This panel closes the middle of the end wall of an outdoor switchgear housing, between two narrower wall panels. Behind it is a 35 kV room.

- Opening: 600 mm wide and 2,363 mm high, from the steel floor to the eaves.
- The panels on both sides lie flush with it outside and turn 40 mm inward at the seams.
- The roof's soffit lies on the top edge and reaches 45 mm inward.
- A steel partition between the rooms meets the wall at one of the seams.
- A light bar for tying cables is fixed to the inner face, 220 mm from that seam.
- Gusts of 30 m/s press or pull with 563 Pa.
- Rain and dust must stay out to IP54, from −25 to +40 °C.
- 300 a year.

A gust puts 563 × 0.6 × 2.363 = 800 N on this panel. A flat 2 mm sheet 600 mm wide has a second moment of area of only 400 mm⁴. With a 40 mm flange along each long edge it has about 70,000 mm⁴, so the folds do the stiffening and the sheet can stay thin.

The side flanges match those of the neighbours, so each seam is two flanges back to back, welded. The flange at the foot gives a weld on the floor, and the one at the top gives the soffit a flat seat. Welded seams leave no gaskets to age.

DC01 folds cleanly to the 4 mm inside radius. At 300 a year, laser cutting and folding need no press tool. The flanges stop 6 mm short of each corner, so that the bends don't tear into each other. That leaves a 6 × 6 mm gap through the face at each corner. The neighbours' corners are cut the same way, so a gap 12 mm wide and 6 mm high would stand open at the head and foot of each seam, and the wall would miss IP54. A 12 mm length of 6 mm square steel bar therefore fills each of these four gaps. Half of it lies in the neighbour's corner, so it goes in once the panels stand side by side. It is welded tight all round, and ground flush under the soffit. There are no holes: the tie bar is welded on. Paint follows welding.

The part in FreeCAD (millimetres):

```python
"""Middle end panel."""

import FreeCAD as App
import Part
from FreeCAD import Vector

DEPTH = 2000
EAVES_Z = 2545
SOLE_T = 16
SKID_H = 160
SKID_TOP = SOLE_T + SKID_H
FLOOR_T = 6
FLOOR_Z = SKID_TOP + FLOOR_T
PARTITION_Y = 700
SKIN, WALL, WALL_R = 2, 40, 4  # sheet; depth and inside radius of the walls' folds
WALL_H = EAVES_Z - FLOOR_Z


def rounded(width, depth, length, radius, inset=0):
    """A block along z, with its two upright edges on the low y side rounded."""
    block = Part.makeBox(width, depth, length, Vector(inset, inset, 0))
    edges = [e for e in block.Edges
             if abs(e.CenterOfMass.y - inset) < 1e-6 and abs(e.CenterOfMass.z - length / 2) < 1e-6]
    return block.makeFillet(radius, edges)


def folded(width, depth, length, t, radius):
    """A folded channel along z, with its web on y = 0 and two flanges toward +y."""
    outside = rounded(width, depth, length, radius + t)
    inside = rounded(width - 2 * t, depth, length, radius, t)
    return outside.cut(inside)


def tray(x, z, depth, t, radius=WALL_R):
    """A panel with its face on y = 0 and four flanges toward +y."""
    notch = radius + t
    width, height = x[1] - x[0], z[1] - z[0]
    sides = folded(width, depth, height - 2 * notch, t, radius)
    sides.translate(Vector(x[0], 0, z[0] + notch))
    ends = folded(height, depth, width - 2 * notch, t, radius)
    ends.Placement = App.Placement(Vector(x[0] + notch, 0, z[1]), App.Rotation(Vector(0, 1, 0), 90))
    return sides.fuse(ends).removeSplitter()


width, gap = DEPTH - 2 * PARTITION_Y, WALL_R + SKIN
panel = tray((0, width), (0, WALL_H), WALL, SKIN)
# square bars fill the corner gaps, half in this panel and half in its neighbour; welded in once the panels stand
bars = [Part.makeBox(2 * gap, gap, gap, Vector(x - gap, 0, z)) for x in (0, width) for z in (0, WALL_H - gap)]
result = panel.fuse(bars).removeSplitter()
Part.show(result)
```
